Two of these run lengthwise and form the backbone of a 138 kg wheeled robot's welded steel frame. Here x is sideways from the middle, y rearward from the front axle, z from the ground.

- Cross members meet the inner face at x = 70; suspension beams meet the outer face at x = 100.
- Trays and bulkheads are welded on at z = 149. The rearmost ends at y = 720.
- The belly pan's floor lies against z = 119. M6 screws come up through it at x = 85, y = -30, 120, 410 and 690.
- Posts 30 mm square stand on top at x = 85, y = -70, 175 and 625. Each has an M8 thread in its lower end and is screwed from below.

Each rail carries half of 143 kg between axles 596 mm apart; double it for shocks. Spray reaches it. Twenty a year.

The neighbours leave a 30 × 30 mm envelope, and everything is welded on, so I take square S235 tube with a 3 mm wall. It is sawn to 805 mm, from y = -85 to 720: the front post stands fully on it, and the rear end is flush with the last bulkhead.

The M8 screws for the posts bear inside, against the top wall. Their 9 mm holes therefore have 15 mm holes below them, which let screw and key in. A 3 mm wall is too thin for a lasting M6 thread, so four countersunk 9 mm holes in the underside take flush rivet nuts.

The post holes make the weakest section, about 1,550 mm³. With the whole load at mid-span, 700 N × 596 / 4 = 104,000 N mm, or 67 MPa. Doubled for shocks that is 134 MPa, under 60% of the yield of 235.

Powder coating follows, with the whole frame.

The part in CadQuery (millimetres):

```python
"""Side rail. The origin is the middle of its front end, which lies at x = 85, y = -85, z = 134 in the robot."""

import cadquery as cq

TUBE = 30
TUBE_T = 3
RAIL_Y = (-85, 720)
TUB_SCREW_Y = (-30, 120, 410)
PAN_SCREW_Y = 690
POST_Y = (-70, 175, 625)

CLEAR = {2: 2.4, 2.5: 2.9, 3: 3.4, 4: 4.5, 5: 5.5, 6: 6.6, 8: 9, 10: 11}
RIVET_NUT = {4: (6, 6.9, 8.7, 4.5), 6: (9, 9.9, 11.2, 6.5)}  # hole, head, length as set, thread


def box_tube(length):
    """Square steel tube along y from its middle line's start."""
    inside = cq.Workplane("XZ").rect(TUBE - 2 * TUBE_T, TUBE - 2 * TUBE_T).extrude(-length)
    return cq.Workplane("XZ").rect(TUBE, TUBE).extrude(-length).edges("|Y").fillet(TUBE_T).cut(inside)


RAIL_L = RAIL_Y[1] - RAIL_Y[0]

# seen from below, y runs backwards
underside = cq.Workplane(cq.Plane(origin=(0, 0, -TUBE / 2), xDir=(1, 0, 0), normal=(0, 0, -1)))
top = cq.Workplane("XY", origin=(0, 0, TUBE / 2))

result = (
    box_tube(RAIL_L)
    # the countersunk holes for rivet nuts, where the wall is too thin for a thread
    .copyWorkplane(underside)
    .pushPoints([(0, RAIL_Y[0] - y) for y in (*TUB_SCREW_Y, PAN_SCREW_Y)])
    .cskHole(RIVET_NUT[6][0], RIVET_NUT[6][1], 90, depth=TUBE_T)
    # lets the posts' screws in
    .copyWorkplane(underside)
    .pushPoints([(0, RAIL_Y[0] - y) for y in POST_Y])
    .hole(15, depth=TUBE_T)
    # the posts' screws
    .copyWorkplane(top)
    .pushPoints([(0, y - RAIL_Y[0]) for y in POST_Y])
    .hole(CLEAR[8], depth=TUBE_T)
)
```
